The barrel of a small air cylinder that damps a prosthetic knee's swing. A piston with a 25 mm lip seal strokes 36 mm in it at up to 6 bar. Heights count from the lower cover's flat face; the upper cover's is at 81.85 mm. Each cover has a 24.9 mm spigot 3.3 mm long, four M3 screws on a 22.6 mm square and a gasket 1 mm thick.

Air must also pass between the lower cover and the top of the bore by two separate ways, one up and one down, which meet that cover 15.7 mm behind the axis and 8 mm apart. The left one, seen from behind, takes air upward only and needs a non-return valve with a 4 mm ball at its upper end. An electronics housing is screwed to a flat back, 19.2 mm behind the axis, by two M2.5 screws at 32.7 and 56.7 mm. The piston must go in without its seal crossing a port. It should be light; 1,000 a year.

Bore, air ways and screw posts all run the full length, a shape that an extrusion gives for nothing. I use 6063-T6 with a 2.2 mm wall: at 6 bar its hoop stress is 0.6 × 12.5 / 2.2 = 3.4 MPa. Flutes between the posts take out weight. The two 3.2 mm ducts lie in the thick back, with 2.1 mm left to the bore.

Machining does the bore and the ends. As extruded, the bore could be 0.2 mm off size, too much for the 24.9 mm spigots, and too rough for the seal. So it is extruded at 24.5 mm, then reamed and honed to 25 H9, measured after anodising. Corner lands stand 0.85 mm proud, so the covers meet metal and the gaskets are always squeezed by 15 per cent. At the top, slots 3.5 mm deep open the ducts into the bore, and one widens to 4.5 mm for the ball. All ports are up there, so the piston goes in from below, over a 30 degree lead-in.

The holes for the housing are blind and stop about 1 mm short of the bore. Hard anodising, 30 µm, gives the seal a surface that lasts.

The part in CadQuery (millimetres):

```python
"""Cylinder tube. Z is its axis; the lower cover's flat face is at z = 8, and the flat back looks to +Y."""

import math
import cadquery as cq

LEAD = 0.4  # lead-in chamfers
CORE = {2: 1.6, 2.5: 2.05, 3: 2.5, 4: 3.3, 5: 4.2, 6: 5}  # tap drills
BORE = 25
TIE = 11.3
TIE_R = 4
BACK = 19.2
TUBE_WALL, FLUTE_R = 2.2, 3  # the extruded tube is fluted between its screws
DUCT_X, DUCT_Y, DUCT_D = 4, 15.7, 3.2  # two air ducts in the tube's wall
BLOCK_TOP = 8
GASKET_GAP = 0.85
TUBE_FOOT = BLOCK_TOP + GASKET_GAP
TUBE_TOP = 89
LID_FOOT = TUBE_TOP + GASKET_GAP
TIE_THREAD = 10.5
TIE_DRILL = 12.5
CROSSOVER = 3.5
LAND_R, DUCT_BALL_ROOM = 6, 4.5  # corner lands that set the gaskets' squeeze; room of the non-return valve's ball
RING_LEAD = (0.6, 30)
POST_HOLE = (4.1, 5)
BOARD_Z = 48.7
POSTS = (-8, 16)


def belt(plane, wheels):
    """A closed wire that runs anticlockwise round circles (x, y, radius)."""
    runs = []
    for (ax, ay, ar), (bx, by, br) in zip(wheels, wheels[1:] + wheels[:1]):
        way = math.atan2(by - ay, bx - ax) - math.asin((br - ar) / math.hypot(bx - ax, by - ay))
        ox, oy = math.sin(way), -math.cos(way)
        runs.append(((ax + ox * ar, ay + oy * ar), (bx + ox * br, by + oy * br)))
    start, end = runs[-1]
    wire = plane.moveTo(*start).lineTo(*end)
    for p, q in runs[:-1]:
        wire = wire.tangentArcPoint(p, relative=False).lineTo(*q)
    return wire.tangentArcPoint(start, relative=False).close()


def tapped(at, way, size, thread, depth):
    """The cutter of a tapped hole: the thread's cylinder, then the pointed tap drill."""
    core = CORE[size] / 2
    tip = core / math.tan(math.radians(59))
    cutter = (
        cq.Workplane("XZ")
        .polyline([(0, 0), (size / 2, 0), (size / 2, thread), (core, thread), (core, depth), (0, depth + tip)])
        .close()
        .revolve(360, (0, 0), (0, 1))
    )
    return cq.Workplane(obj=cutter.val().moved(cq.Plane(origin=at, normal=way).location))


TIES = [(x * TIE, y * TIE) for x in (-1, 1) for y in (-1, 1)]
DUCTS = [(side * DUCT_X, DUCT_Y) for side in (-1, 1)]


def tube_outline(foot, top):
    plane = cq.Workplane("XY", origin=(0, 0, foot))
    height = top - foot
    return (
        plane.circle(BORE / 2 + TUBE_WALL)
        .extrude(height)
        .union(
            belt(
                cq.Workplane("XY", origin=(0, 0, foot)),
                [(TIE, TIE, TIE_R), (9, BACK - 3.5, 3.5), (-9, BACK - 3.5, 3.5), (-TIE, TIE, TIE_R)],
            ).extrude(height)
        )
        .union(
            cq.Workplane("XY", origin=(0, 0, foot))
            .pushPoints([(x, y) for x, y in TIES if y < 0])
            .circle(TIE_R)
            .extrude(height)
        )
        .edges("|Z")
        .filter(lambda e: abs(math.hypot(e.Center().x, e.Center().y) - BORE / 2 - TUBE_WALL) < 0.01 and abs(e.Center().y) > 1)
        .fillet(FLUTE_R)
    )


# Outboard of the four screws, where the covers seat on the tube.
out = 1 + LAND_R / math.hypot(TIE, TIE)
lands = (
    cq.Workplane("XY", origin=(0, 0, BLOCK_TOP))
    .pushPoints([(x * out, y * out) for x, y in TIES])
    .circle(LAND_R)
    .extrude(LID_FOOT - BLOCK_TOP)
)
between_gaskets = cq.Workplane("XY", origin=(0, 0, TUBE_FOOT)).rect(3 * BACK, 3 * BACK).extrude(TUBE_TOP - TUBE_FOOT)
tube = tube_outline(BLOCK_TOP, LID_FOOT).intersect(between_gaskets.union(lands))

# the piston goes in from below, so that its seal passes no port
ring_lead = RING_LEAD[0] / math.tan(math.radians(RING_LEAD[1]))
tube = tube.cut(
    cq.Workplane("XZ")
    .polyline([
        (0, TUBE_FOOT),
        (BORE / 2 + RING_LEAD[0], TUBE_FOOT),
        (BORE / 2, TUBE_FOOT + ring_lead),
        (BORE / 2, TUBE_TOP - LEAD),
        (BORE / 2 + LEAD, TUBE_TOP),
        (0, TUBE_TOP),
    ])
    .close()
    .revolve(360, (0, 0), (0, 1))
)

tube = tube.cut(
    cq.Workplane("XY", origin=(0, 0, TUBE_FOOT)).pushPoints(DUCTS).circle(DUCT_D / 2).extrude(TUBE_TOP - TUBE_FOOT)
)
# each duct opens into the upper chamber
tube = tube.cut(
    cq.Workplane("XY", origin=(0, 0, TUBE_TOP))
    .pushPoints([(x, y - 3) for x, y in DUCTS])
    .slot2D(6 + DUCT_D, DUCT_D, 90)
    .extrude(-CROSSOVER)
)
# room for the non-return valve's ball: it seats on the duct's mouth and lets air pass upward only
tube = tube.cut(
    cq.Workplane("XY", origin=(0, 0, TUBE_TOP)).moveTo(*DUCTS[1]).circle(DUCT_BALL_ROOM / 2).extrude(-CROSSOVER)
)

for z, way in ((BLOCK_TOP, 1), (LID_FOOT, -1)):
    for x, y in TIES:
        tube = tube.cut(tapped((x, y, z), (0, 0, way), 3, TIE_THREAD, TIE_DRILL))
for z in POSTS:
    tube = tube.cut(tapped((0, BACK, BOARD_Z + z), (0, -1, 0), 2.5, *POST_HOLE))

result = tube
```
